The top beam of an MRI biopsy robot carries the needle's slide. Two a year.

Origin: the front pivot's axis, x rearward, z = 0 at the underside.
- Pivots at x = 0 and 180: flanged bushes, 7 mm outside and 12 mm long, pressed in from below. Their 12 mm washers lie on top. The shoulder screws leave 0.1 mm of end play on a beam 12 mm thick.
- Slide rail on top: 9 mm wide, x = 24.5 to 169.5, M3 holes every 20 mm from x = 39.5. An M3 stop screw stands at x = 21.75, y = -6.
- Encoder film: bonded on top from y = 6 outward.
- Needle post: 20 mm wide, on the front face at x = -13. M3 screw at z = 8.5, with 3 mm dowels 6.5 mm to each side.
- Fluid markers inside: 5 x 47 mm along the beam, centred at x = 31; 4 x 20 mm across, at x = -9.

Thrust: 30 N, 29 mm above the top.

The markers must show in the images, so the beam is acrylic. It is laser-cut from sheet milled to 12 mm, which suits the bushes' length, and then drilled. Cast sheet can be over 1 mm off its nominal thickness, which would jam the pivots or leave the bushes standing out of the top, so 15 mm sheet is bought and milled to 12 mm, +0/-0.1, before it is cut.

It is 20 mm wide, like the post. Beside the 9 mm rail that leaves a 4 mm strip for bonding the film. The front is square for the post; the rear is round about its pivot.

The long marker lies in a pocket milled 7.5 mm deep from below, which leaves 4.5 mm above it. The rail's first hole falls over this pocket, so I leave it out and tap the other six. The cross marker's bore sits low, at z = 3.5, about 1.4 mm under the post's dowel holes.

The thrust's moment is 30 x 35 = 1,050 N mm. Even if all of it fell on the pocketed section, of about 380 mm3, that would be 2.8 MPa.

The part in build123d (millimetres):

```python
"""Needle beam."""

from typing import NamedTuple
from build123d import *

UP = (0, 0, 1)
DOWN = (0, 0, -1)
BACK = (1, 0, 0)
FAR = (0, 1, 0)
SIDES = (-1, 1)
SHEET_THICK = 12
PITCH = {2.5: 0.45, 3: 0.5, 4: 0.7, 5: 0.8, 10: 1, 18: 0.75}  # M10 and M18 are fine threads
CBORE = 6  # counterbore for an M3 cap screw
LEAD_IN = 0.3
DOWEL_D, DOWEL_L = 3, 10  # ISO 2338 in brass, half in each piece
DOWEL_BOND = 3.02
STOP_HEAD = 5.5
SHAFTS = (-68, 112)
BUSH_OD = 7
BEAM_PITCH, BEAM_W, BEAM_NOSE = SHAFTS[1] - SHAFTS[0], 20, 13
TRACK_X, TRACK_L = 24.5, 145
TRACK_PITCH = 20
TRACK_HOLES = [TRACK_L - TRACK_PITCH / 2 - k * TRACK_PITCH for k in range(7)]  # from the rear; the last lies over the marker and stays empty
TRACK_STOP = (TRACK_X - STOP_HEAD / 2, -6)  # a screw's head stops the carriage at the rail's front end
POST_SCREW_Z, POST_DOWEL_Y = 8.5, 6.5
BEAM_MARKER_X = 31
CROSS_MARKER_X = -9
CROSS_MARKER_Z = 3.5
CROSS_MARKER_D = 4
BEAM_POCKET_L, BEAM_POCKET_R, BEAM_POCKET_DEPTH = 50, 1.5, 7.5
MARKER_SLOT = 5.2


class Drilling(NamedTuple):
    """A hole from its mouth along a direction. kind: plain, tapped, reamed or seat (milled, with a flat floor); sink: diameter of the 90 degree mouth; recess: depth of a counterbore."""
    at: tuple
    along: tuple
    d: float
    depth: float
    kind: str = "plain"
    blind: bool = False
    sink: float = 0
    recess: float = 0

    @property
    def drill_d(self):
        return {"plain": self.d, "tapped": round(self.d - PITCH.get(self.d, 0), 2), "reamed": round(self.d - 0.2, 1), "seat": round(self.d - 0.4, 2)}[self.kind]

    @property
    def drill_depth(self):
        return self.depth + (1.6 * PITCH[self.d] if self.blind and self.kind == "tapped" else 0)


def tapped(at, along, m, depth, blind=False):
    return Drilling(at, along, m, depth, "tapped", blind)


def reamed(at, along, d, depth, blind=False):
    return Drilling(at, along, d, depth, "reamed", blind, d + 2 * LEAD_IN)


def dowel_hole(at, along, d=DOWEL_D):
    return reamed(at, along, d, DOWEL_L / 2 + 0.5, True)


def half_section(outline):
    """The face in XZ inside a list of (diameter, z)."""
    with BuildSketch(Plane.XZ) as section:
        with BuildLine():
            Polyline(*[(d / 2, z) for d, z in outline], close=True)
        make_face()
    return section.sketch


def cut_holes(holes):
    """Drills, countersinks, reams and taps the part that is being built."""
    for hole in holes:
        outline = [(0, 0), (hole.sink, 0), (hole.d, (hole.sink - hole.d) / 2)] if hole.sink else [(0, 0), (hole.d, 0)]
        if hole.recess:
            outline[1:] = [(CBORE, 0), (CBORE, hole.recess), (hole.d, hole.recess)]
        outline.append((hole.d, hole.depth))
        if hole.drill_depth > hole.depth:
            outline += [(hole.drill_d, hole.depth), (hole.drill_d, hole.drill_depth)]
        outline.append((0, hole.drill_depth + hole.blind * 0.3 * hole.drill_d))
        mouth = Plane(hole.at, z_dir=hole.along)
        revolve(mouth.location * half_section(outline), Axis(hole.at, hole.along), mode=Mode.SUBTRACT)


BEAM_HOLES = [
    *[reamed((x, 0, 0), UP, BUSH_OD, SHEET_THICK) for x in (0, BEAM_PITCH)],
    *[tapped((TRACK_X + x, 0, SHEET_THICK), DOWN, 3, SHEET_THICK) for x in TRACK_HOLES[:-1]],
    tapped((*TRACK_STOP, SHEET_THICK), DOWN, 3, SHEET_THICK),
    tapped((-BEAM_NOSE, 0, POST_SCREW_Z), BACK, 3, 7, True),
    *[dowel_hole((-BEAM_NOSE, side * POST_DOWEL_Y, POST_SCREW_Z), BACK, DOWEL_BOND) for side in SIDES],
    Drilling((CROSS_MARKER_X, -BEAM_W / 2, CROSS_MARKER_Z), FAR, CROSS_MARKER_D + 0.1, BEAM_W),
]

with BuildPart() as beam:
    with BuildSketch():
        with Locations((BEAM_PITCH, 0)):
            Circle(BEAM_W / 2)
            Rectangle(BEAM_PITCH + BEAM_NOSE, BEAM_W, align=(Align.MAX, Align.CENTER))
    extrude(amount=SHEET_THICK)
    with BuildSketch():
        with Locations((BEAM_MARKER_X, 0)):
            RectangleRounded(BEAM_POCKET_L, MARKER_SLOT, BEAM_POCKET_R)
    extrude(amount=BEAM_POCKET_DEPTH, mode=Mode.SUBTRACT)
    cut_holes(BEAM_HOLES)

result = beam.part
```
